At the end of a welding robot, this part grips the insulated shank of the torch, Ø30, and must let a fitter change the torch with one screw and find the wire's tip in the same place again. It is fixed to a flat bar, 32 wide and 10 thick, whose face lies 35 mm from the torch's axis; the bar offers two M5 screws 14 apart along the torch and, midway between them, two 4 mm dowels 18 apart across it. The torch has a Ø38 collar that stops against the clamp's front, with a lug 4 thick for a 4 mm pin, 15 to the left of the axis, seen from behind with the bar below, and 20 toward the bar. The torch weighs 1.5 kg, moves with jerks of about 3 g, and spatters; 500 clamps a year.

A block 30 long, milled from aluminium bar, bored, tapped and only then slit, so that the bore is cut round in solid metal. 

The block is 48 wide at the torch and narrows to the bar's 32 at its foot. Below the bore stand 20 mm of metal, enough for two M5 threads 11 deep and two dowel holes. A 3 mm slit opens the bore on the side away from the bar, and one M6 screw, 22 from the axis, pulls it shut; 3.7 mm of metal remains between its hole and the bore. The head sits in a recess and the thread is in the far jaw, so no nut can be lost.

Place is repeated by contact: the collar stops on the front face, and a pin pressed 8 deep there enters the lug and sets the torch's angle. The pin does not keep out a torch that is turned: it stands 4 mm clear of the collar, which then seats with the lug beside the pin. So the fitter must see the pin in the lug before tightening the screw.

CAD program (CadQuery, mm):

```python
"""Torch clamp.

X is the torch's axis, toward its tip, measured from the wrist's centre; the block's front is at 222, and the bar lies toward -Z.
"""

import math
import cadquery as cq

LEAD_IN = 0.5
DRILL_POINT = 140
DOWEL = (4, 12)
BAR_INNER = -35
BAR_HALF = 16
BLOCK_SCREWS = [(200, 0), (214, 0)]
BLOCK_DOWELS = [(207, -9), (207, 9)]
BAR_DOWEL_DEPTH = 5.5
INDEX_PIN, INDEX_LUG = (15, -20), 4  # in the torch's lug, the pin sets the torch's angle
BLOCK_FROM, BLOCK_TO, TORCH_D, SLIT, PINCH_Z, PINCH_FACE = 192, 222, 30, 3, 22, -13
BLOCK_SECTION = [(-BAR_HALF, BAR_INNER), (BAR_HALF, BAR_INNER), (24, -14), (24, 20), (15, 31), (-15, 31), (-24, 20), (-24, -14)]
PINCH_X = (BLOCK_FROM + BLOCK_TO) / 2


def drill_tip(d):
    return d / 2 / math.tan(math.radians(DRILL_POINT / 2))


def spun(profile):
    """A solid about Z from a half section of (radius, height)."""
    return cq.Workplane("XZ").polyline(profile).close().revolve(360, (0, 0), (0, 1))


def reamed(depth):
    """A dowel hole that runs toward +Z from the origin."""
    d = DOWEL[0]
    return spun([(0, -0.5), (d / 2, -0.5), (d / 2, depth), (0, depth + drill_tip(d))])


# block
clamp = (
    cq.Workplane("YZ", origin=(BLOCK_FROM, 0, 0))
    .polyline(BLOCK_SECTION)
    .close()
    .extrude(BLOCK_TO - BLOCK_FROM)
)
clamp = clamp.edges("|X").edges("not <Z").fillet(4)
clamp = clamp.edges("|X and <Z").fillet(2)

# torch bore, with its lead-in at the front
clamp = (
    clamp.faces(">X")
    .workplane(origin=(BLOCK_TO, 0, 0))
    .cskHole(TORCH_D, TORCH_D + 2 * LEAD_IN, 90)
)

# M5 threads and dowel holes toward the bar
screw_hole = spun([(0, -0.5), (2.5, -0.5), (2.5, 11), (2.1, 11), (2.1, 12.6), (0, 12.6 + drill_tip(4.2))])
for x, y in BLOCK_SCREWS:
    clamp = clamp.cut(screw_hole.translate((x, y, BAR_INNER)))
for x, y in BLOCK_DOWELS:
    clamp = clamp.cut(reamed(BAR_DOWEL_DEPTH + 0.5).translate((x, y, BAR_INNER)))

# index pin, from the front
pin_hole = reamed(DOWEL[1] - INDEX_LUG + 1).rotate((0, 0, 0), (0, 1, 0), -90)
clamp = clamp.cut(pin_hole.translate((BLOCK_TO, *INDEX_PIN)))

# M6 pinch screw: head seat and clearance on one side of the slit, thread on the other
clamp = (
    clamp.faces("<Y")
    .workplane(origin=(PINCH_X, -24, PINCH_Z))
    .cboreHole(6.6, 11, PINCH_FACE + 24, depth=24)
)
thread = cq.Workplane("XZ", origin=(PINCH_X, 0, PINCH_Z)).circle(3).extrude(-(SLIT / 2 + 25))
clamp = clamp.cut(thread)

# slit
slit = (
    cq.Workplane("XY", origin=(PINCH_X, 0, TORCH_D / 2 - 1))
    .rect(BLOCK_TO - BLOCK_FROM + 8, SLIT)
    .extrude(21)
)
clamp = clamp.cut(slit)

result = clamp
```
